A feeder pushes blocks out of a magazine. It is to be assembled on the bench and then bolted to its deck in one go, so it needs a backbone. Its top is also the surface on which pusher and blocks slide.

Datum: magazine centre, on that surface; y runs in the pushing direction.

- Two feet, tops at z = -30, centred at y = -246 and y = -66, each with two M6 screws at x = +/-22.
- Cylinder bracket on top: two M4 screws at x = +/-22, y = -184. The cylinder's axis lies at z = 18, and its tail ends at y = -326.
- Magazine foot, 80 x 84 mm: four M4 screws from below at x = +/-35, y = +/-25. Steel bars spread the load of their heads.
- A track takes over at y = 54, at the same height.

The magazine weighs about 3 kg when full; a jammed pusher pushes with 121 N. 60 a year.

Feet and bracket both want screws at x = +/-22, one from below and one from above. A stock profile, 90 x 30 mm, has T-slots on those lines in both faces, so neither needs a drilled hole and both can be shifted along the beam for adjustment. It is 6063-T6, sawn and anodised; the hard skin suits a sliding surface.

The length is 380 mm. It begins under the cylinder's tail and ends where the track takes over, so the tail is covered and the blocks meet no gap.

The magazine's four screws lie outside the slots. They get plain 4.5 mm holes, drilled through the profile's outer hollows. The walls there are thin, and the steel bars carry the screw heads across them.

Loads do not decide the section. The full magazine hangs 66 mm beyond the second foot and makes 29 N x 66 mm = 1.9 N m. A block that jams in the magazine adds more: the cylinder pushes 18 + 15 = 33 mm above the beam's middle and makes 121 N x 33 mm = 4.0 N m. Together that is 5.9 N m on a section modulus of about 7 cm3, or about 1 MPa, and 6063-T6 yields at 170 MPa or more.

CAD program (build123d, mm):

```python
"""Feed beam, drawn along z from its tail end: the brief's y is z - 326 here. Its top faces +y, at y = 15."""

from typing import NamedTuple
from build123d import *

FRONT = (0, -1, 0)
UP = (0, 0, 1)
SIDES = (-1, 1)
CLEARANCE = {3: 3.4, 4: 4.5, 5: 5.5, 6: 6.6, 8: 9, 10: 10.5}
COUNTERBORE = {4: 8, 5: 10, 6: 11, 8: 15}


class Slot(NamedTuple):
    opening: float
    lip: float
    width: float
    knee: float
    floor: float
    depth: float


DECK_SLOT = Slot(8.2, 3, 15, 6, 10, 9)
MAGAZINE_Y = 276
BEAM_W, BEAM_H, BEAM_Y, BEAM_SLOT_X = 90, 30, (-50, 330), 22
MAGAZINE_SCREWS = (35, 25)


class Bore(NamedTuple):
    """A hole from the point at, along way. tap, tapped: its thread and that thread's length; sunk: (d, depth) of a counterbore."""

    at: tuple
    way: tuple
    d: float
    depth: float
    through: bool = False
    tap: float = 0
    tapped: float = 0
    pitch: float = 0
    sunk: tuple = ()
    reamed: bool = False


def clear(m, at, way, depth, sunk=0):
    return Bore(at, way, CLEARANCE[m], depth, True, sunk=(COUNTERBORE[m], sunk) if sunk else ())


def pin(d, at, way, length, mode=Mode.ADD):
    add(Solid.make_cylinder(d / 2, length, Plane(at, z_dir=way)), mode=mode)


def polygon(corners):
    """A face in XY through corners (x, y) or (x, y, radius)."""
    face = Face(Wire.make_polygon([c[:2] for c in corners]))
    for x, y, r in (c for c in corners if len(c) > 2 and c[2]):
        face = face.fillet_2d(r, [face.vertices().sort_by_distance((x, y, 0))[0]])
    return face if face.normal_at().Z > 0 else -face


def mirrored(half):
    return [*half, *((-x, *rest) for x, *rest in reversed(half))]


def drill(bores):
    for b in bores:
        for d, depth in [(b.d, b.depth), (b.tap, b.tapped), *([b.sunk] if b.sunk else [])]:
            if d:
                pin(d, b.at, b.way, depth, Mode.SUBTRACT)


def t_slots(slot, places):
    """Cuts T-slots from the sketch at (x, y, turn); unturned, a slot opens toward +y."""
    half = [(slot.opening / 2, 0), (slot.opening / 2, -slot.lip), (slot.width / 2, -slot.lip), (slot.width / 2, -slot.knee), (slot.floor / 2, -slot.depth)]
    add([Location((x, y, 0), turn) * polygon(mirrored(half)) for x, y, turn in places], mode=Mode.SUBTRACT)


def beam_section():
    wing = [(31.5, 12.5), (42.5, 12.5), (42.5, -12.5), (31.5, -12.5), (31.5, -8), (38.5, -4), (38.5, 4), (31.5, 8)]
    middle = mirrored([(3, 4), (5.5, 12.5), (12.5, 12.5), (12.5, 7), (9, 3), (9, -3), (12.5, -7), (12.5, -12.5), (5.5, -12.5), (3, -4)])
    with BuildSketch() as s:
        RectangleRounded(BEAM_W, BEAM_H, 2)
        t_slots(DECK_SLOT, [(x * BEAM_SLOT_X, side * BEAM_H / 2, 90 - 90 * side) for x in SIDES for side in SIDES])
        add([polygon(middle), polygon(wing), polygon([(-x, y) for x, y in wing])], mode=Mode.SUBTRACT)
        with GridLocations(2 * BEAM_SLOT_X, 0, 2, 1):
            Circle(4, mode=Mode.SUBTRACT)
    return s.sketch


MAGAZINE_SCREW_AT = [(i * MAGAZINE_SCREWS[0], j * MAGAZINE_SCREWS[1]) for i in SIDES for j in SIDES]
BEAM_HOLES = [clear(4, (x, BEAM_H / 2, MAGAZINE_Y + y - BEAM_Y[0]), FRONT, BEAM_H) for x, y in MAGAZINE_SCREW_AT]
section = beam_section()
length = BEAM_Y[1] - BEAM_Y[0]
bores = BEAM_HOLES

with BuildPart() as p:
    extrude(section, length, dir=UP)
    drill(bores)

result = p.part
```
